- Three of these pull the aluminium housing sections of a servomotor together from inside; 9,000 a year.
- Datum: the seat under the head. It lies at the bottom of a recess 4 mm across and 6 mm deep, which a plate closes afterwards.
- From there the way leads through a 2.2 mm hole, then notches 2.4 mm wide in the stator.
- The blind M2 × 0.4 thread is in aluminium. Its mouth is 88 mm from the seat, the first 1 mm is plain, and the thread ends at 96 mm.
- Clamp force 700 N each. The housing may run 80 K warmer than at assembly, and steel expands less than aluminium.

An M2 screw this long is not a stock item, and 9,000 a year suits cold heading and thread rolling. Hardened to class 10.9, it yields at about 940 MPa.

The length under the head is 94 mm. That puts 6 mm into the hole and 5 mm into the thread, 2.5 diameters in aluminium. The rolled thread is 8 mm long and stands proud of a 1.74 mm shank.

At 700 N the shank carries 700 / 2.38 = 294 MPa. Warmed by 80 K, the housing outgrows the screw by about 0.085 mm. The long, thin shank turns this into only 480 N more, so the thread sees 1,180 / 2.07 = 570 MPa.

The head is 3.6 mm across and 1.8 mm high, which leaves 0.2 mm all round in the recess. It is driven by a 1.5 mm hexagon socket.

The part in build123d (millimetres):

```python
"""Tie screw. The thread is rolled, so it stands proud of the shank."""

import math
from build123d import *

M2 = 2
TIE_L, TIE_THREAD_L, TIE_SHANK = 94, 8, 1.74  # class 10.9, 700 N each at 0.3 N m
TIE_HEAD_D, TIE_HEAD_L, TIE_KEY, TIE_KEY_L = 3.6, 1.8, 1.5, 1.1


def broken(points):
    """A contour of (radius, z) with the corners chamfered that carry a third number."""
    out = []
    for before, p, after in zip(points[-1:] + points[:-1], points, points[1:] + points[:1]):
        if len(p) == 2:
            out.append(p)
            continue
        for q in (before, after):
            part = p[2] / math.dist(p[:2], q[:2])
            out.append((p[0] + (q[0] - p[0]) * part, p[1] + (q[1] - p[1]) * part))
    return out


def half_section(outside, inside=None):
    """The sketch to revolve: both contours run from the lower end to the upper."""
    inside = inside or [(0, outside[0][1]), (0, outside[-1][1])]
    with BuildSketch(Plane.XZ) as section:
        Polygon(*broken(outside + inside[::-1]), align=None)
    return section.sketch


outside = [(M2 / 2, -TIE_L, 0.2), (M2 / 2, TIE_THREAD_L - TIE_L), (TIE_SHANK / 2, TIE_THREAD_L - TIE_L), (TIE_SHANK / 2, 0), (TIE_HEAD_D / 2, 0), (TIE_HEAD_D / 2, TIE_HEAD_L, 0.2)]
with BuildPart() as screw:
    revolve(half_section(outside), Axis.Z)
    with BuildSketch(Plane.XY.offset(TIE_HEAD_L)):
        RegularPolygon(TIE_KEY / 2, 6, major_radius=False)
    extrude(amount=-TIE_KEY_L, mode=Mode.SUBTRACT)

result = screw.part
```
